Two levers turn side by side on a sliding carriage inside a prosthetic hand. This part holds their pins from above and leads a tendon down past them. Datum: carriage centre in x and y, this part's underside at z 0.
- Lever pins: Ø2 × 4 dowels at (0, 0) and (5, 0), fixed here and hanging down to z −1.65, just clear of the carriage's floor at z −1.7.
- Levers: 1.5 mm thick, from z −0.1 down, each pushing its pin with up to 53 N along y.
- Support: two walls at z 0, with M1.6 threads at (2, 6.6) and (2, −6.6).
- Tendon: Ø0.5, comes over the top, goes down at (6, 6.6) and leaves forwards underneath, with up to 107 N. It doesn't slide here.
- A neighbouring block fills everything beyond x −2.4.
- Needed: 50 a year.

Everything here can be done in one flat plate, so the outline is laser-cut from 2 mm 7075-T6, and the holes are then finished to size.

The thickness is set by the pins. Each presses into a 1.98 mm hole over the full 2 mm, and stands 0.35 mm out of the top; pressed in flush, it would strike the carriage's floor. Its 53 N acts 0.85 mm below the plate, so the edge of the seat sees about 6 × 98/(2 × 2²) + 13 = 87 MPa, well within the alloy. A dowel held at one end is enough.

The plate covers x −2.2 to 4.5 at the rear. Just behind the pins it widens to x 8.2, to take the second pin and the tendon's eye. Its eye is 1.6 mm wide, and both its mouths are rounded to a smooth 0.5 mm radius. The cord turns through about 90° at each mouth with 107 N, and plain 0.3 mm × 45° flares would leave two 135° edges there to cut it. The rounded mouths are 2.6 mm wide, which leaves 0.85 mm to the plate's front edge. As the cord doesn't slide, bare aluminium will do. The two M1.6 screws are countersunk.

CAD program (build123d, mm):

```python
"""Lever bridge."""

from build123d import *

RAIL_X = {"left": -35, "centre": -2.5, "right": 30}
SADDLE_L = 17.5
SADDLE_X = (-4, 8)
EYE_X = 6
MOUTH_R = 0.5  # the tendon bends over the eye's mouths, and an edge would cut it
LEVER_PIN = 2.5  # each pin's distance from the palm's middle, which lies at x 2.5 here
BRIDGE_T = 2
BRIDGE_SCREWS = [(2, 6.6), (2, -6.6)]
BRIDGE_EYE, BRIDGE_EYE_D, BRIDGE_SEAT = (EYE_X, 6.6), 1.6, 1.98
CLEAR = {1.6: 1.8, 2: 2.2, 2.5: 2.7}
SINK = {1.6: 3.6, 2: 4.55}  # for DIN 965 and ISO 10642


def outline(points):
    """A face through corners (x, y) or (x, y, radius)."""
    with BuildSketch() as sketch:
        with BuildLine():
            Polyline(*[p[:2] for p in points], close=True)
        make_face()
        for x, y, *radius in points:
            if radius and radius[0]:
                fillet(sketch.vertices().sort_by_distance((x, y, 0))[0], radius[0])
    face = sketch.sketch.face()
    return face if face.normal_at().Z > 0 else -face


def turned(profile):
    """A solid of revolution about Z through (radius, z) or (radius, z, corner radius)."""
    face = outline(profile)
    with BuildPart() as part:
        with BuildSketch(Plane.XZ):
            add(face)
        revolve(axis=Axis.Z)
    return part.part


def countersunk(d, depth):
    return turned([(0, 0), (SINK[d] / 2, 0), (CLEAR[d] / 2, (CLEAR[d] - SINK[d]) / 2), (CLEAR[d] / 2, -depth), (0, -depth)])


BRIDGE_PINS = [(side * LEVER_PIN - RAIL_X["centre"], 0) for side in (1, -1)]


def bridge_outline():
    end = SADDLE_L / 2
    return outline([(-2.2, -end, 1), (4.5, -end, 1.5), (4.5, -4.5, 2), (SADDLE_X[1] + 0.2, -3.5, 2.5), (SADDLE_X[1] + 0.2, end, 1.5), (-2.2, end, 1)])


with BuildPart() as part:
    with BuildSketch():
        add(bridge_outline())
    extrude(amount=BRIDGE_T)
    with Locations(*BRIDGE_PINS):
        Hole(BRIDGE_SEAT / 2)
    with Locations(BRIDGE_EYE):
        Hole(BRIDGE_EYE_D / 2)
    for z in (0, BRIDGE_T):  # the eye's mouths
        fillet(part.edges().filter_by(GeomType.CIRCLE).sort_by_distance((*BRIDGE_EYE, z))[0], MOUTH_R)
    hole = countersunk(1.6, BRIDGE_T)
    with Locations(*[(x, y, BRIDGE_T) for x, y in BRIDGE_SCREWS]):
        add(hole, mode=Mode.SUBTRACT)

result = part.part
```
